- Joins a gripper's piston to the cross pin that moves its fingers.
- Datum: cross pin axis, measuring down. The pin is 3.03 mm thick and a press fit; its ends carry a finger arm on each side, with inner faces 4.1 mm apart.
- A 10 mm guide and its lip seal pass over the rod between 5.3 and 16.2 mm.
- A bumper, bore 9.4 mm and 2 mm thick, lies from 17.7 to 19.7 mm.
- Next comes a ring, bore 7 mm, to 22.3 mm, then a 7 mm seat in the piston, its floor at 26.5 mm. A 7 x 1 O-ring seals there.
- An M4 screw comes up through that floor and ends at 18.2 mm.
- Loads at 7 bar: 220 N push, 165 N pull, 0.23 N m twist.
- A magnet nearby works switches. The rod is fitted from the finger end. 1,500 a year.

Nothing on the rod below its shank may exceed the shank's 9.93 mm, because that end enters through the guide. I turn the rod from 303 stainless, which is non-magnetic and cuts freely, and grind the shank for the seal.

The top is milled to a tongue 9.4 x 4 mm with 0.6 mm corner radii, which keeps it inside the shank's circle. Its flats run between the arms with 0.05 mm on each side and take the twist, so the rod needs no key. The cross pin's hole is reamed to 3.02 mm, which leaves 0.01 mm for the press fit. A 3.00 mm hole would leave 0.03 mm of interference, 1% of the pin's diameter, which yields the steel around it and can raise burrs on flats that have only 0.05 mm to spare.

Below the shank, a 9.4 mm neck holds the bumper, and the cone between them opens the seal's lip during fitting. The shoulder under the neck clamps the ring. The 6.95 mm nose centres the piston and stops 0.3 mm short of the seat's floor, so the M4 screw clamps on the shoulder and not on the nose. The pull puts only about 19 MPa on that screw.

The part in build123d (millimetres):

```python
"""Piston rod, standing on the end of its nose at z = 0; the cross pin's axis is at z = 26.2."""

from math import radians, tan
from build123d import *

M4 = (4, 0.7, 3.3, 4.5)
TAP_LEAD, SPARE_PITCHES = 1.5, 3  # in pitches: the bottoming tap and the drill go so far past a blind thread's full turns
DRILL_POINT = 140
EDGE = 0.3  # broken edges and lead-ins
PIVOT_Z = 42.5
BORE_TOP = 29
RECESS_DEPTH = 1.5
STROKE, CLOSED_DROP = 5.7, 1.5  # closed, the drive pin stands CLOSED_DROP under the pivots
DRIVE_HOLE_D = 3.02  # reamed, 0.01 under the cross pin's 3.03 for the press fit
RING_T = 1
CAP_BOSS_TOP = 6
PISTON_H = 7
PILOT_D, PILOT_H = 7, 4.2  # seat for the rod's nose
MAGNET_H = 3
MAGNET_PLAY = 0.2
ROD_D = 9.93
NOSE_PLAY, NOSE_GAP, NOSE_LEAD = 0.05, 0.3, 0.6  # NOSE_GAP: it stops short of its seat's floor
NECK_D, NECK_CONE = 9.4, 0.6  # the neck holds the bumper, and its cone opens the rod seal's lip
TONGUE_W, TONGUE_T, TONGUE_R = 9.4, 4, 0.6
TONGUE_BELOW, TONGUE_ABOVE = 5.3, 3.2  # below and above the drive pin
DRIVE_SINK = 3.6
ROD_THREAD = 8
BUMPER_H = 2
CAP_Z = RECESS_DEPTH + RING_T
CLOSED_Z = CAP_Z + CAP_BOSS_TOP  # the piston's lower face when closed
SPIGOT_TOP = PISTON_H + MAGNET_H + MAGNET_PLAY
ROD_ON_PISTON = SPIGOT_TOP - PILOT_H + NOSE_GAP
HOLDER_H = BORE_TOP - BUMPER_H - STROKE - CLOSED_Z - SPIGOT_TOP
NOSE_L = SPIGOT_TOP + HOLDER_H - ROD_ON_PISTON
DRIVE_ON_ROD = PIVOT_Z - CLOSED_DROP - CLOSED_Z - ROD_ON_PISTON
TONGUE_ROOT = DRIVE_ON_ROD - TONGUE_BELOW
ROD_L = DRIVE_ON_ROD + TONGUE_ABOVE


def point_length(d):
    """Length of a drill's point."""
    return d / 2 / tan(radians(DRILL_POINT / 2))


def tapped_depth(thread, depth):
    """Depth of the tap's tip in a blind thread of this full depth."""
    return depth + TAP_LEAD * thread[1]


def drilled_depth(thread, depth):
    """Depth of the tap drill's full diameter under a blind thread."""
    return depth + SPARE_PITCHES * thread[1]


def tapped_hole(thread, depth):
    """The room of a countersunk blind thread: mouth on z = 0, running down."""
    d, _, core, sink = thread
    tapped, drilled = tapped_depth(thread, depth), drilled_depth(thread, depth)
    with BuildPart(mode=Mode.PRIVATE) as hole:
        with BuildSketch(Plane.XZ):
            Polygon((0, 0), (0, -drilled - point_length(core)), (core / 2, -drilled), (core / 2, -tapped),
                    (d / 2, -tapped), (d / 2, (d - sink) / 2), (sink / 2, 0), align=None)
        revolve(axis=Axis.Z)
    return hole.part


def rod_profile(d=ROD_D):
    """Corners (radius, z) of the rod from its nose up to the tongue's root."""
    nose, neck = (PILOT_D - NOSE_PLAY) / 2, NECK_D / 2
    return [(nose - EDGE, 0), (nose, NOSE_LEAD), (nose, NOSE_L), (neck - EDGE, NOSE_L), (neck, NOSE_L + EDGE),
            (neck, NOSE_L + BUMPER_H), (d / 2, NOSE_L + BUMPER_H + NECK_CONE), (d / 2, TONGUE_ROOT)]


with BuildPart() as rod:
    with BuildSketch(Plane.XZ):
        Polygon((0, 0), *rod_profile(), (0, TONGUE_ROOT), align=None)
    revolve(axis=Axis.Z)

    # Thread for the piston's screw
    with Locations(Plane((0, 0, 0), z_dir=(0, 0, -1))):
        add(tapped_hole(M4, ROD_THREAD), mode=Mode.SUBTRACT)

    # Tongue between the two forks, and the drive pin's hole
    with BuildSketch(Plane.XY.offset(TONGUE_ROOT)):
        RectangleRounded(TONGUE_W, TONGUE_T, TONGUE_R)
    extrude(amount=ROD_L - TONGUE_ROOT)
    chamfer(rod.edges().group_by(Axis.Z)[-1], EDGE)
    with Locations(Plane((0, TONGUE_T / 2, DRIVE_ON_ROD), z_dir=(0, 1, 0))):
        CounterSinkHole(DRIVE_HOLE_D / 2, DRIVE_SINK / 2, TONGUE_T, counter_sink_angle=90)

result = rod.part
```
